We need the housing of a toilet's rinse valve, 40,000 a year. Distances run along its axis from the valve seat, positive toward the supply, in mm.

A plunger enters from the supply side: 8 stem to −46, with an O-ring (4.5 × 2, groove 4.8 across) at −29, and a 16 rubber washer that shuts at 0. It lifts 8.9 toward the supply.

An inlet cap closes the end at +29: 21.8 spigot, 21.5 × 2 O-ring lying 1.5 to 4.1 below the joint, two 3.5 screws 17.5 above and below the axis.

Rinse water leaves upward, at −10, into a 10 bore hose that laps 18.

Four 3.5 screws, at +5 and +22, 27 above and below the axis, fix it to bosses 1.75 beside the axis.

It holds 6.9 bar of drinking water; up to 140 N opens it.

Acetal suits drinking water and a sliding stem. The bores on the axis widen toward the supply, so one core forms them all and no parting line crosses the seat. The mould splits along the axis, in the plane of hose tail and mounting plate.

The stem's guide is 8.2 across and runs from −34 to −16.5, so its O-ring, which travels from −29 to −20, never leaves it. The throat is 12.5, with a raised seat ring 1.2 wide. Round the plunger's head the bore is 22, so water passes freely.

The cap's O-ring seals in a straight 25.1 bore. On the spigot it measures about 25.7, so the mouth opens at 20 degrees to 26.2 and its edges are rounded, or the ring would be cut on entry.

The thinnest pressurised wall, 2.1 at the corner of that bore, sees 0.69 × 25.1/(2 × 2.1) = 4.1 MPa. The hose tail ends in a barb, 11.2 across.

CAD program (CadQuery, mm):

```python
"""Valve body. Z runs along its axis from the seat toward the supply, and Y points up."""

from math import radians, tan
import cadquery as cq

WALL = 3.5
SHELL = 3
FINE = 0.6
PILOT = 2.8
CLEAR = 3.9
BOSS = 9
SIDES = (-1, 1)
GROOVE_W = 2.6
GUIDE_D, NOSE, THROAT_D, THROAT = 8.2, -34, 12.5, -15
VALVE_BORE, VALVE_D, VALVE_L, VALVE_EAR, EAR_ROWS = 22, 27, 29, 27, (5, 22)
CAP_D = 31
CAP_SCREW = 17.5
CAP_GLAND = 25.1
LEAD_L, LEAD_ANGLE, LEAD_R = 1.5, 20, 0.3  # the lead-in for the cap's O-ring, to ISO 3601-2
BARB_D, BARB_BORE, BARB_Z, BARB_END = 10.4, 7, -10, 38


def turned(*points):
    """Revolves the outline (radius, z) about Z."""
    return cq.Workplane("XZ").polyline(points).close().revolve(360, (0, 0, 0), (0, 1, 0))


def barb(z, way):
    """The outline of a hose tail that ends at z, from its tip to its shank."""
    r = BARB_D / 2
    return [(r - 0.2, z), (r + 0.4, z - way * 5), (r, z - way * 5)]


def valve_passage():
    """Stem guide, throat, seat, inlet chamber, and the gland for the cap's O-ring behind its rounded lead-in."""
    guide, throat, lead = GUIDE_D / 2, THROAT_D / 2, VALVE_L - LEAD_L
    gland, mouth = lead - GROOVE_W, CAP_GLAND / 2 + LEAD_L * tan(radians(LEAD_ANGLE))
    room = turned(
        (0, NOSE), (guide, NOSE), (guide, THROAT - 1.5), (guide + 0.6, THROAT), (throat - 0.2, THROAT),
        (throat, 0), (throat + 1.2, 0), (throat + 1.8, -1.5), (VALVE_BORE / 2 - 0.3, -1.5),
        (VALVE_BORE / 2, gland), (CAP_GLAND / 2, gland), (CAP_GLAND / 2, lead), (mouth, VALVE_L),
        (mouth + 1, VALVE_L), (0, VALVE_L + 1),
    )
    return (
        room.edges("%CIRCLE")
        .filter(lambda e: e.Center().z > gland + 1 and e.radius() < mouth + 0.5)
        .fillet(LEAD_R)
    )


def make_valve_body():
    nose, neck = GUIDE_D / 2 + SHELL, THROAT_D / 2 + SHELL
    tail = (
        cq.Workplane("XY", origin=(0, 0, BARB_Z))
        .polyline([(0, 0), (BARB_D / 2, 0), *barb(BARB_END, 1)[::-1], (0, BARB_END)])
        .close()
        .revolve(360, (0, 0, 0), (0, 1, 0))
    )
    body = turned(
        (0, NOSE), (nose, NOSE), (nose, THROAT - SHELL), (neck, THROAT - SHELL), (neck, -1.5 - SHELL),
        (VALVE_D / 2, -1.5 - SHELL), (VALVE_D / 2, VALVE_L - 6), (CAP_D / 2, VALVE_L - 5), (CAP_D / 2, VALVE_L), (0, VALVE_L),
    )
    top = cq.Workplane("XY", origin=(0, 0, VALVE_L))
    lugs = top.slot2D(2 * CAP_SCREW + BOSS - 1, BOSS - 1, 90).extrude(-13)
    ears = (
        cq.Workplane("YZ", origin=(0, 0, sum(EAR_ROWS) / 2))
        .rect(2 * VALVE_EAR + 12, EAR_ROWS[1] - EAR_ROWS[0] + 12)
        .extrude(WALL / 2, both=True)
        .edges("|X")
        .fillet(6)
    )
    ear_holes = (
        cq.Workplane("YZ")
        .pushPoints([(s * VALVE_EAR, row) for row in EAR_ROWS for s in SIDES])
        .circle(CLEAR / 2)
        .extrude(WALL, both=True)
    )
    pilots = top.pushPoints([(0, s * CAP_SCREW) for s in SIDES]).circle(PILOT / 2).extrude(-10.5)

    # The hose tail's bore narrows from its tip
    root, depth = (BARB_BORE + 0.6) / 2, BARB_END - 3
    bore = cq.Solid.makeCone(
        root, root - depth * tan(radians(FINE)), depth,
        cq.Vector(0, BARB_END, BARB_Z), cq.Vector(0, -1, 0),
    )
    return (
        body.union(lugs)
        .union(tail)
        .union(ears.cut(ear_holes))
        .cut(valve_passage())
        .cut(pilots)
        .cut(cq.Workplane(obj=bore))
    )


result = make_valve_body()
```
